Please design the foot of a palletizing robot. It carries the turntable and takes in the cables from behind. Datum: turning axis and floor, x forward.

- Floor: four M16 on a 335 mm square; 12 mm dowels at (130, 170) and (−130, −170).
- Turntable reducer, fixed half: seat at z 66, spigot Ø199 x 6, nine M12 on Ø142 in three groups (0, ±22°), screwed from below. Its grease comes out of a Ø10 opening in the seat, at radius 49 and 60°, and is to be drained to the outside.
- Cable sleeve from below: Ø64 pilot, four M5 on Ø78.
- Turret: its Ø340 skirt turns between z 177 and 193; above z 193 it widens. At zero, a 5 mm pin hangs from it at x −209 and must find its place in the foot.
- Connector plate: 316 x 134, upright at x −296, centre z 78.
- The turret's stop wedge points forward at zero and sweeps at radius 200 from z 171 up. It must be held at 171° each way, against 12 kN through an 8 mm pad.

Tilting moment reaches 6 kN m. Expect hose water. We need 300 a year.

The shape is a drum with a deck inside and a box behind, which a sand casting with two cores gives at 300 a year.

The stop lug decides the material. It is 44 x 24 mm, counted from the drum's bore, on the back of the drum and rises to z 191. Taken as free above the box, it sees 12 kN x 35 mm on a section modulus of about 4,100 mm³, or 102 MPa, in shocks. Ductile iron takes that.

The deck is 20 mm thick under the reducer, with the spigot's recess above and the sleeve's pilot below. The drum's bore over the deck is Ø346, so the turret's skirt turns inside with 3 mm of gap. Water that enters there leaves by a 6 mm drain just above the deck.

The foot is 390 mm square, with four ears for lifting threads, and 22 mm thick. Its underside is relieved by 4 mm between the corners, so it stands on four pads at the anchors: tilted over a corner, one bolt holds 6 kN m / 0.474 m = 13 kN. The underside has a recess for a cover. Outer walls have 1.2° of draft.

CAD program (FreeCAD, mm):

```python
"""Base."""

import math

import FreeCAD as App
import Part
from FreeCAD import Vector


class Holes:
    """Like holes in a face whose z points out of the metal."""

    def __init__(self, name, face, points, d, depth, kind="drill", through=True, sink=0, fine=0):
        self.name = name
        self.face = face
        self.points = points
        self.d = d
        self.depth = depth
        self.kind = kind  # or "tap", "ream"
        self.through = through
        self.sink = sink  # diameter of a 90 degree countersink
        self.fine = fine  # pitch, where it isn't the coarse one

    @property
    def pitch(self):
        return self.fine or {3: 0.5, 4: 0.7, 5: 0.8, 6: 1, 8: 1.25, 10: 1.5, 12: 1.75}[self.d]

    def places(self):
        return [self.face * at(x, y) for x, y in self.points]


class Bore:
    """A machined round seat in a face whose z points out of the metal."""

    def __init__(self, name, face, d, depth, lead=0, points=((0, 0),)):
        self.name = name
        self.face = face
        self.d = d
        self.depth = depth
        self.lead = lead  # 45 degree chamfer at the mouth
        self.points = points


class Pad:
    """A stop's polyurethane buffer."""

    def __init__(self, length, width, thickness, screws):
        self.length = length
        self.width = width
        self.thickness = thickness
        self.screws = screws


def polar(r, angle, about=(0, 0)):
    return about[0] + r * math.cos(math.radians(angle)), about[1] + r * math.sin(math.radians(angle))


def circle(d, count, start=0, about=(0, 0)):
    return [polar(d / 2, start + 360 * k / count, about) for k in range(count)]


def groups(d, spread):
    """Three like groups of holes, as the posts of a cycloidal reducer's carrier have them."""
    return [polar(d / 2, post + a) for post in (0, 120, 240) for a in spread]


def corners(length, width, about=(0, 0)):
    return [(about[0] + i * length / 2, about[1] + j * width / 2) for i, j in ((-1, -1), (1, -1), (1, 1), (-1, 1))]


def both_sides(half):
    return half + [(p[0], -p[1], *p[2:]) for p in reversed(half)]


def at(x, y, z=0):
    return App.Placement(Vector(x, y, z), App.Rotation())


def about_z(angle):
    return App.Placement(Vector(0, 0, 0), App.Rotation(Vector(0, 0, 1), angle))


def plane(origin, x_dir, z_dir):
    x, z = Vector(*x_dir), Vector(*z_dir)
    return App.Placement(Vector(*origin), App.Rotation(x, z.cross(x), z, "ZXY"))


def up(z, x=0, y=0):
    return plane((x, y, z), (1, 0, 0), (0, 0, 1))


def down(z, x=0, y=0):
    return plane((x, y, z), (1, 0, 0), (0, 0, -1))


def near(y, x=0, z=0):
    return plane((x, y, z), (1, 0, 0), (0, -1, 0))


def far(y, x=0, z=0):
    return plane((x, y, z), (1, 0, 0), (0, 1, 0))


def radial(r, angle, z, about=(0, 0)):
    return plane((*polar(r, angle, about), z), (0, 0, 1), polar(1, angle) + (0,))


XZ = plane((0, 0, 0), (1, 0, 0), (0, -1, 0))
YZ = plane((0, 0, 0), (0, 1, 0), (1, 0, 0))

DRAFT = 1.2
H8 = 0.04  # what the reducer's seat, which is milled, is cut over size, within H8
EDGE_BREAK = 0.5
ROOT_SCREWS = [(-7, -11), (7, -11)]  # below the part that is struck
J1_PAD = Pad(28, 36, 8, ROOT_SCREWS)
ZERO_PIN = 5  # the turret is at its zero when a pin of this size enters both it and the groove on the stop lug
J1_CARRIER = 199
J1_SEAT = 66
J1_CARRIER_POINTS = groups(142, (-22, 0, 22))
J1_DRAIN_R = 49
J1_DRAIN_ANGLE = 60
FOOT, FOOT_T, EAR_R, FOOT_RELIEF, FOOT_SPOT = 390, 22, 21, 216, 1.5
DRUM_R, DRUM_TOP = 184, 191
DRUM_BORE_R, WELL_R = 168, 173  # under and over the deck
BOX_BACK, BOX_LOW, BOX_TOP, BOX_EDGE = -296, 10, 146, 7
BOX_PLAN = [(-120, 116), (-184, 116, 30), (-222, 161, 30), (-320, 161)]
BOX_ROOM = [(-150, 106), (-189, 106, 20), (-227, 151, 20), (-284, 151, 6)]
DECK, DECK_UNDER, COVER_SEAT, BOX_PASSAGE = (48, 64), 46, 11, 76
PANEL = plane((BOX_BACK, 0, (BOX_LOW + BOX_TOP) / 2), (0, -1, 0), (-1, 0, 0))
PANEL_WINDOW = (278, 100)
ANCHORS, EARS = corners(335, 335), corners(300, 404)
EARTH_POINT = (-115, 170)
J1_LUG = (48, 24)
J1_LUG_X = -193
J1_LUG_ROOT = BOX_TOP - 6
J1_STOP_R = 200
J1_PAD_Z = DRUM_TOP - J1_PAD.width / 2
J1_PAD_TAPS = Holes("pad screws", near(-J1_LUG[1] / 2, -J1_STOP_R, J1_PAD_Z), J1_PAD.screws, 4, J1_LUG[1], "tap")
ZERO_GROOVE_X, ZERO_GROOVE_DEPTH = (-222, -205), 5
BASE_UNDER_BORES = [Bore("bottom cover seat", down(0), 368, COVER_SEAT), Bore("sleeve pilot", down(DECK_UNDER), 64, J1_SEAT - DECK_UNDER),
                    Bore("O-ring seat", down(DECK_UNDER), 67.2, 2.4, 0.5)]
BASE_TOP_BORES = [Bore("carrier seat", up(J1_SEAT + 6), J1_CARRIER + H8, 6, 0.5), Bore("anchor spot faces", up(FOOT_T), 38, FOOT_SPOT, EDGE_BREAK, ANCHORS),
                  Bore("earth spot face", up(FOOT_T), 24, FOOT_SPOT, 1, [EARTH_POINT])]
J1_CARRIER_HOLES = Holes("carrier screws", down(DECK_UNDER), J1_CARRIER_POINTS, 13.5, J1_SEAT - DECK_UNDER)
SLEEVE_TAPS = Holes("sleeve screws", down(DECK_UNDER), circle(78, 4, 45), 5, 10, "tap", False)
BOTTOM_TAPS = Holes("bottom cover screws", down(COVER_SEAT), circle(350, 12, 15), 4, 9.5, "tap", False)
PANEL_TAPS = Holes("connector plate screws", PANEL, corners(298, 116) + corners(170, 116) + [(0, -58), (0, 58)], 5, 9, "tap", False)
BASE_CLIP_TAP = Holes("cable clip screw", plane((-190, -25, 53), (0, 0, 1), (-1, 1, 0)), [(0, 0)], 6, 11, "tap", False)  # reached through the connector window
DECK_CLIP_TAP = Holes("cable clip screw", about_z(-11) * down(36, -110, -18) * about_z(90), [(0, 0)], 6, 11, "tap", False)  # aims the trunk between the carrier's screws
EARTH_TAP = Holes("earth screw", up(FOOT_T - FOOT_SPOT), [EARTH_POINT], 8, FOOT_T, "tap", sink=9)
BOND_TAP = Holes("earth wire screw", App.Placement(Vector(-188, 40, 105), PANEL.Rotation), [(0, 0)], 6, 11, "tap", False)
BOND_SPOT = Bore("earth wire spot face", BOND_TAP.face * at(0, 0, 2), 20, 2)  # left bare
WELL_DRAIN = Holes("drain", far(DRUM_R, 0, DECK[1] + 3), [(0, 0)], 6, 22, through=False, sink=10)
FOOT_DRAIN = Holes("cable space drain", far(FOOT / 2, 70, 14), [(0, 0)], 10, 10, "tap", False, fine=1)
J1_DRAIN = Holes("J1 grease drain", radial(DRUM_R, J1_DRAIN_ANGLE, sum(DECK) / 2), [(0, 0)], 14, 14, "tap", False, 17.5, 1.5)  # under the reducer
BASE_WAYS = [Holes("drain way", FOOT_DRAIN.face, FOOT_DRAIN.points, 4, 45), Holes("grease way", J1_DRAIN.face, [(0, 0)], 12, DRUM_R - J1_DRAIN_R + 3, through=False),
             Holes("grease way", up(J1_SEAT), [polar(J1_DRAIN_R, J1_DRAIN_ANGLE)], 10, 9, through=False)]
BASE_HOLES = [Holes("M16 anchors", up(FOOT_T - FOOT_SPOT), ANCHORS, 18, FOOT_T - FOOT_SPOT, sink=19), Holes("lifting threads", up(FOOT_T), EARS, 12, FOOT_T, "tap", sink=13),
              Holes("12 H8 dowels", up(FOOT_T), [(-130, -170), (130, 170)], 12, FOOT_T, "ream", sink=13),
              J1_CARRIER_HOLES, SLEEVE_TAPS, BOTTOM_TAPS, PANEL_TAPS, BASE_CLIP_TAP, DECK_CLIP_TAP, J1_PAD_TAPS, EARTH_TAP, BOND_TAP, WELL_DRAIN, FOOT_DRAIN, J1_DRAIN, *BASE_WAYS]


def outline(points, inset=0, z=0):
    """A wire through corners (x, y) or (x, y, radius), drawn in by the inset."""
    points = list(points)
    if sum(a[0] * b[1] - b[0] * a[1] for a, b in zip(points, points[1:] + points[:1])) < 0:
        points.reverse()
    bends = []
    for before, p, after in zip(points[-1:] + points[:-1], points, points[1:] + points[:1]):
        a = Vector(p[0] - before[0], p[1] - before[1], 0).normalize()
        b = Vector(after[0] - p[0], after[1] - p[1], 0).normalize()
        left_a, left_b = Vector(-a.y, a.x, 0), Vector(-b.y, b.x, 0)
        spread = 1 + a.dot(b)
        corner = Vector(p[0], p[1], z) + (left_a + left_b) * (inset / spread)
        if len(p) > 2:
            turn = a.x * b.y - a.y * b.x
            side = 1 if turn > 0 else -1
            r = p[2] - side * inset
            t = r * abs(turn) / spread
            start, end = corner - a * t, corner + b * t
            centre = start + left_a * (side * r)
            bends.append((start, centre + (corner - centre).normalize() * r, end))
        else:
            bends.append((corner, None, corner))
    edges = []
    for bend, following in zip(bends, bends[1:] + bends[:1]):
        if bend[1] is not None:
            edges.append(Part.Arc(*bend).toShape())
        edges.append(Part.LineSegment(bend[2], following[0]).toShape())
    return Part.Wire(edges)


def rectangle(length, width, r, about=(0, 0)):
    return [(*p, r) for p in corners(length, width, about)]


def prism(points, length, place):
    return Part.Face(outline(points)).extrude(Vector(0, 0, length)).transformed(place.toMatrix())


def rod(r, length, place):
    """A cylinder that goes down from a face."""
    return Part.makeCylinder(r, length, Vector(0, 0, -length)).transformed(place.toMatrix())


def turned(profile):
    """A solid of revolution about z, from corners (radius, z) or (radius, z, fillet)."""
    face = Part.Face(outline(profile)).transformed(XZ.toMatrix())
    return face.revolve(Vector(0, 0, 0), Vector(0, 0, 1), 360)


def drafted(points, parting, end, r=0):
    """A cast prism that is widest at the parting; r: the radius at its other end."""
    inset = abs(end - parting) * math.tan(math.radians(DRAFT))
    body = Part.makeLoft([outline(points, 0, parting), outline(points, inset, end)], True, True)
    if r:
        body = body.makeFillet(r, [e for e in body.Edges if abs(e.CenterOfMass.z - end) < 0.001])
    return body


def drum():
    height = DRUM_TOP - BOX_LOW
    return Part.makeCone(DRUM_R, DRUM_R - height * math.tan(math.radians(DRAFT)), height, Vector(0, 0, BOX_LOW))


def drill(part, *patterns):
    """Cuts holes in the part. Threads are plain, at their major diameter."""
    for h in patterns:
        r = h.d / 2
        wall = [(h.sink / 2, 0), (r, r - h.sink / 2)] if h.sink else [(r, 0)]
        wall.append((r, -h.depth))
        if h.kind == "tap" and not h.through:
            wall += [(r - h.pitch / 2, -h.depth), (r - h.pitch / 2, -h.depth - 2 * h.pitch)]
        tip = wall[-1][1] - (0 if h.through else 0.6 * wall[-1][0])
        tool = turned([(0, 0), *wall, (0, tip)])
        part = part.cut([tool.transformed(place.toMatrix()) for place in h.places()])
    return part


def bore(part, *seats):
    for b in seats:
        r = b.d / 2
        mouth = [(r + b.lead, 0), (r, -b.lead)] if b.lead else [(r, 0)]
        tool = turned([(0, 0), *mouth, (r, -b.depth), (0, -b.depth)])
        part = part.cut([tool.transformed((b.face * at(*p)).toMatrix()) for p in b.points])
    return part


def break_panel(part):
    """Chamfers the part round the machined face of the connector box."""
    half_height = (BOX_TOP - BOX_LOW) / 2
    low = BOX_PLAN[-1][1]
    top = low - 2 * half_height * math.tan(math.radians(DRAFT))
    rim = [(-low, -half_height), (low, -half_height), (top, half_height, BOX_EDGE), (-top, half_height, BOX_EDGE)]
    kept = Part.makeLoft([outline(rim, -EDGE_BREAK, -2 * EDGE_BREAK), outline(rim, 2 * EDGE_BREAK, EDGE_BREAK)], True, True)
    ring = Part.makeBox(2 * low + 40, 2 * half_height + 40, 3 * EDGE_BREAK, Vector(-low - 20, -half_height - 20, -2 * EDGE_BREAK)).cut(kept)
    return part.cut(ring.transformed(PANEL.toMatrix()))


def drum_and_box():
    lug = drafted(rectangle(*J1_LUG, 3, (J1_LUG_X, 0)), J1_LUG_ROOT, DRUM_TOP)  # J1 stop
    tower = drum().fuse(lug).removeSplitter()
    box = drafted(both_sides(BOX_PLAN), BOX_LOW, BOX_TOP, BOX_EDGE)
    body = tower.fuse(box).removeSplitter()
    # the seam between the two lies on the skins of both
    skins = [tower.Shells[0], box.Shells[0]]
    seam = []
    for e in body.Edges:
        if e.CenterOfMass.z > BOX_LOW + 1:
            middle = Part.Vertex(e.valueAt((e.FirstParameter + e.LastParameter) / 2))
            if all(skin.distToShape(middle)[0] < 0.01 for skin in skins):
                seam.append(e)
    return body.makeFillet(8, seam)


def base_skin():
    (x, y), edge = EARS[2], FOOT / 2
    quarter = [(edge, edge - 1, 17), (x + EAR_R, edge - 1, 6), (x + EAR_R, y + EAR_R, 20), (x - 14, y + EAR_R, 20), (x - 27, edge, 20)]
    foot = both_sides(quarter + [(-p[0], *p[1:]) for p in reversed(quarter)])
    skin = drafted(foot, BOX_LOW, 0).fuse(drafted(foot, BOX_LOW, FOOT_T, 4))
    skin = skin.fuse(drum()).removeSplitter()
    skin = skin.makeFillet(6, [e for e in skin.Edges if isinstance(e.Curve, Part.Circle)
                               and abs(e.Curve.Radius - DRUM_R) < 1 and abs(e.Curve.Center.z - FOOT_T) < 0.1])
    skin = skin.fuse(drum_and_box()).removeSplitter()
    skin = skin.cut(Part.makeBox(100, 500, 300, Vector(BOX_BACK - 100, -250, -50)))
    relief = [(-FOOT_RELIEF / 2, 0), (FOOT_RELIEF / 2, 0), (FOOT_RELIEF / 2 - 2, 4), (2 - FOOT_RELIEF / 2, 4)]
    for face in (XZ, YZ):  # it stands on four pads
        skin = skin.cut(prism(relief, 2 * FOOT, face * at(0, 0, -FOOT)))
    return skin.removeSplitter()


def base_room():
    """The reducer's well over the deck, the cable space under it, and the connector box"""
    room = prism(both_sides(BOX_ROOM), BOX_TOP - BOX_LOW - 17, at(0, 0, BOX_LOW + 8))
    room = room.makeFillet(4, [e for e in room.Edges if e.BoundBox.ZLength < 0.01])
    room = room.cut(Part.makeCylinder(DRUM_R - 4, 2 * DRUM_TOP, Vector(0, 0, -DRUM_TOP)))
    room = room.cut([rod(7, 18, place) for place in PANEL_TAPS.places()])
    room = room.multiFuse([
        prism(rectangle(*PANEL_WINDOW, 10), 14, PANEL * at(0, 0, -14)),
        prism(rectangle(BOX_PASSAGE, 29, 5, (0, 33)), 60, YZ * at(0, 0, -190)),
        turned([(0, -1), (DRUM_BORE_R, -1), (DRUM_BORE_R, DECK[0], 6), (92, DECK[0]), (88, DECK_UNDER), (0, DECK_UNDER)]),
        turned([(0, J1_SEAT + 6), (110, J1_SEAT + 6), (113, DECK[1], 4), (WELL_R, DECK[1], 8), (WELL_R, DRUM_TOP + 1), (0, DRUM_TOP + 1)]),
    ]).removeSplitter()
    room = room.cut(rod(9, 26, BASE_CLIP_TAP.face))
    boss = Part.makeCone(9 + 14 * math.tan(math.radians(5)), 9, 14, Vector(0, 0, -14))
    room = room.cut(boss.transformed(DECK_CLIP_TAP.face.toMatrix()))
    room = room.cut(rod(9, 18, BOND_SPOT.face))
    return room.cut(rod(13, 92, J1_DRAIN.face))  # bead round the grease way


def zero_groove(r, z):
    x0, x1 = ZERO_GROOVE_X
    return Part.Wire([
        Part.LineSegment(Vector(x0, -r, z), Vector(x1, -r, z)).toShape(),
        Part.Arc(Vector(x1, -r, z), Vector(x1 + r, 0, z), Vector(x1, r, z)).toShape(),
        Part.LineSegment(Vector(x1, r, z), Vector(x0, r, z)).toShape(),
        Part.Arc(Vector(x0, r, z), Vector(x0 - r, 0, z), Vector(x0, -r, z)).toShape(),
    ])


base = break_panel(base_skin())
base = base.cut(base_room())
groove = Part.Face(zero_groove(ZERO_PIN / 2, DRUM_TOP - ZERO_GROOVE_DEPTH))
base = base.cut(groove.extrude(Vector(0, 0, ZERO_GROOVE_DEPTH)))
base = base.cut(Part.makeLoft([zero_groove(ZERO_PIN / 2, DRUM_TOP - EDGE_BREAK),
                               zero_groove(ZERO_PIN / 2 + 2 * EDGE_BREAK, DRUM_TOP + EDGE_BREAK)], True, True))
base = bore(base, *BASE_UNDER_BORES, *BASE_TOP_BORES, BOND_SPOT)
base = drill(base, *BASE_HOLES)

result = base.removeSplitter()
Part.show(result)
```
